Three of these cross-pieces stand inside the hollow boom of a toy robot arm, so 90,000 are needed a year. The boom has two side plates, 2.5 mm thick and 24 mm high, with 25.6 mm between them; outside each lies a 2 mm foam cover. At each cross-piece's place, side plate and cover have an upright slot for a tab 6 mm wide, at mid-height. It is cut 5.8 × 2.5 mm in the plywood and 6 × 2.2 mm in the foam, so that both grip the tab. A water tube of 5 mm outside diameter runs through the boom and must slide a little as the arm bends. It passes above mid-height at one place and below it at the other two. A child's hand may squeeze the boom with about 30 N. Nothing is glued.

The cross-piece keeps the sides apart, carries their covers and leads the tube. I cut it by laser from 2.5 mm plywood, 25.6 mm wide and 24 mm high, so it fills the boom's section. The tube's hole leaves 15 × 2.5 mm to carry a squeeze, and 30 N spread over that is only 0.8 MPa.

One 6 mm tab at each end passes through both the side plate and the cover and stands 1 mm proud. The body's ends space the plywood, and the same tab that holds the plywood also holds the foam.

The tube's hole is 9 mm across, which leaves 2 mm all round for sliding. I set it 4.5 mm off the middle. The tabs are at mid-height, so the piece fits either way up: turned over, it leads the tube along the other side, and one shape serves all three places. Between hole and edge 3 mm of board remains.

CAD program (OpenSCAD, mm):

```openscad
// Boom rib. Spaces the boom's sides and guides the jaw tube.

$fn = 96;

BOARD = 2.5;  // printed model plywood, for the plates that carry load
SKIN = 2;
PLAY = 0.3;
RIB_TAB = 6;
TAB_PROUD = 1;  // a plain tab stands so far out of its slot
TAB_CORNER = 0.8;
TUBE_HOLE = 7;
RIGHT = 0;
LEFT = 180;
INNER_HALF = 10;  // half the width inside the arm's next link, whose sides fit between the boom's with PLAY
BOOM_HALF = INNER_HALF + BOARD + PLAY;
BOOM_R = 12;
RIB_HOLE_OFFSET = 4.5;

// A tab on the edge at x = 0, toward +x; its rounded corners lead it in.
module tab(length, reach) {
    hull() {
        translate([-TAB_CORNER, -length / 2])
            square([reach, length]);
        for (side = [-1, 1])
            translate([reach - TAB_CORNER, side * (length / 2 - TAB_CORNER)])
                circle(r = TAB_CORNER);
    }
}

module rib() {
    linear_extrude(height = BOARD, center = true)
        difference() {
            union() {
                square([2 * BOOM_HALF, 2 * BOOM_R], center = true);
                for (toward = [LEFT, RIGHT])
                    rotate(toward)
                        translate([BOOM_HALF, 0])
                            tab(RIB_TAB, BOARD + SKIN + TAB_PROUD);
            }
            translate([0, RIB_HOLE_OFFSET])
                circle(d = TUBE_HOLE + 2);
        }
}

rib();
```
